Where a high-voltage port leaves a pump's thin body, something must join the port's tube to the wall and keep a pulled cable from bending it. The wall is 2.5 mm thick and flat for 19 mm either side of the centre of a 22 mm hole; the tube is 19 mm outside and 16 mm inside, and its end has to stand level with the wall's outer face. A side pull of 50 N acts 79 mm out from that face, the inside is under ultra-high vacuum, and both welds must lie on the vacuum side.

The pull gives 50 N x 79 mm = 3.95 N·m, and a narrow tube end would lead it into a small ring of the 2.5 mm wall. The collar therefore stands on the wall with a rim 35 mm across, which still fits the flat. From there a hollow curve of 8 mm radius runs up to the tube, so that the section changes gradually.

I turn it from 304 bar. A spigot of 21.8 mm, 2.5 mm long, centres it in the hole and ends flush inside for its weld. On the other side a socket of 19.1 mm, 5.3 mm deep, holds the tube straight. The socket's floor is level with the wall's outer face and sets the tube's depth.

The 16 mm bore continues the tube's own, so the torch reaches the second weld through it and no pocket traps gas.

CAD program (CadQuery, mm):

```python
"""Port collar. z = 0 is the wall's inner face, z = WALL its outer face, and +z points out of the pump."""

from math import cos, radians, sin
import cadquery as cq

CF16_TUBE = 19
EDGE = 0.3
WALL = 2.5
HOLE_PLAY = 0.2
SEAT_PLAY = 0.1
PORT_HOLE = 22
NECK_WALL = 1.5
FLARE_D, FLARE_R, FLARE_ANGLE = 35, 8, 68
STEM_BORE = CF16_TUBE - 2 * NECK_WALL
FLARE_END = FLARE_D - 2 * FLARE_R * sin(radians(FLARE_ANGLE))
FLARE_RIM = WALL + EDGE
FLARE_TOP = FLARE_RIM + FLARE_R * (1 - cos(radians(FLARE_ANGLE)))
FLARE_MID = (
    FLARE_D / 2 - FLARE_R * sin(radians(FLARE_ANGLE / 2)),
    FLARE_RIM + FLARE_R * (1 - cos(radians(FLARE_ANGLE / 2))),
)

# turned instead of pulled from the wall
flare = (
    cq.Workplane("XZ")
    .moveTo(0, WALL)
    .lineTo(FLARE_D / 2, WALL)
    .lineTo(FLARE_D / 2, FLARE_RIM)
    .threePointArc(FLARE_MID, (FLARE_END / 2, FLARE_TOP))
    .lineTo(0, FLARE_TOP)
    .close()
    .revolve(360, (0, 0, 0), (0, 1, 0))
)
spigot = cq.Workplane("XY").circle((PORT_HOLE - HOLE_PLAY) / 2).extrude(WALL)

result = (
    flare.union(spigot)
    .faces(">Z")
    .workplane(origin=(0, 0, 0))
    .cboreHole(STEM_BORE, CF16_TUBE + SEAT_PLAY, FLARE_TOP - WALL)
)
```
